Along each side of an amphibious vehicle's floor runs a member that does two jobs: it stiffens the hull, and it carries the air that the tyres share. Two cross members, 80 mm wide and 40 mm high, meet it at right angles, with their centre lines 1,004 mm to either side of its middle; air must flow round these corners freely. It lies on the hull floor against the hull's side. Plates that hold the wheel axles stand on it 40 mm above the floor, near both ends, each with a static wheel load of about 10 kN. The air is at up to 0.21 bar and comes through valves of 34 mm bore. Bilge water may wet the outside. Make 120 a year.

A closed steel section can be frame and air pipe at once, which saves a separate line on the floor. I take 80 x 40 x 3 mm hollow section in S355, lying flat, to match the cross members and the 40 mm height of the axle plates.

Its bore of 74 x 34 mm is about 2,500 mm², against 908 mm² for a 34 mm valve, so the bar does not throttle the air. The pressure bends the wide wall with only 0.021 x 74² / (2 x 3²) = 6 MPa; the 3 mm are there for the frame loads and for tight welds.

Both ends are mitred at 45 degrees in plan. That joins the full bores at the corners and leaves one continuous outline to weld airtight. The bar is 2,008 mm long on its centre line. It has no holes of its own, since every hole would be a possible leak.

CAD program (OpenSCAD, mm):

```openscad
// Side air bar, drawn on edge about its middle. In the vehicle it lies flat: x is upright, and the long side, at +z, lies against the hull's side.

$fn = 96;

AXLE_Y = 1004;
TUBE_T = 3;
BAR_W = 80; // the floor ring is the air line that the four tyres share
BAR_H = 40;

module rounded_rectangle(w, h, r) {
    offset(r = r) square([w - 2 * r, h - 2 * r], center = true);
}

// Hollow section along y, w wide and h high, about its middle. The mitres shorten its underside.
module tube(w, h, wall, length, mitres = [0, 0]) {
    front = h * tan(mitres[0]);
    rear = h * tan(mitres[1]);

    intersection() {
        rotate([90, 0, 0])
            linear_extrude(height = length + 2 * h, center = true)
                difference() {
                    rounded_rectangle(w, h, 2 * wall);
                    rounded_rectangle(w - 2 * wall, h - 2 * wall, wall);
                }

        // side view, between the mitred ends
        rotate([90, 0, 90])
            linear_extrude(height = 2 * w, center = true)
                polygon([
                    [-length / 2 + front, -h],
                    [length / 2 - rear, -h],
                    [length / 2 + rear, h],
                    [-length / 2 - front, h]
                ]);
    }
}

length = 2 * AXLE_Y;

tube(BAR_H, BAR_W, TUBE_T, length, [45, 45]);
```
